A short-circuit release in a circuit breaker pulls a 5.8 mm steel plunger down its coil, and this fixed pole piece must shorten the air gap to 3.3 mm, take the plunger's blow and seat its return spring. Heights count up the axis from the outer face of the yoke's lower leg: the leg is 1.5 mm thick with a 6.52 mm hole, a plastic bobbin with a 6.2 mm bore stands on it, and the plunger's face rests at 9.3 mm. A 2 mm plastic stem runs along the axis to a beam that rests 1.5 mm below the datum, the spring measures 2.4 mm inside and 3.1 mm outside and pushes with 4.2 to 7.7 N, and three cores per breaker make 300,000 a year.

Magnetic flux has to pass from the yoke to the plunger, so the core is soft low-carbon steel. It is a short stepped round with a hole, which cold heading forms quickly at 300,000 a year.

It reaches 6 mm up the axis, which leaves 9.3 − 6 = 3.3 mm to the plunger. The 2.4 mm bore gives the stem 0.2 mm all round, and the spring, 2.4 mm inside, still has its whole ring on the end face.

Two press fits hold the core against the plunger's blow, which pushes it outward. The 6.6 mm seat is 0.08 mm over the yoke's hole, and the 6.25 mm shank is 0.05 mm over the bobbin's bore. The shank passes the yoke freely, and its end tapers to 5.8 mm to find the bobbin.

An 8 mm flange sets the depth of pressing. It is 1 mm thick, so the resting beam stays 0.5 mm clear.

CAD program (CadQuery, mm):

```python
"""Core."""

import cadquery as cq

YOKE_T = 1.5
BORE = 6.2
CORE_L = 6
CORE_SEAT = 6.6


CORE = [(1.2, -1), (4, -1), (4, 0), (CORE_SEAT / 2, 0), (CORE_SEAT / 2, YOKE_T), (BORE / 2 + 0.025, YOKE_T), (BORE / 2 + 0.025, CORE_L - 0.3),
        (2.9, CORE_L), (1.2, CORE_L)]

core = cq.Workplane("XZ").polyline(CORE).close().revolve(360, (0, 0, 0), (0, 1, 0))

result = core
```
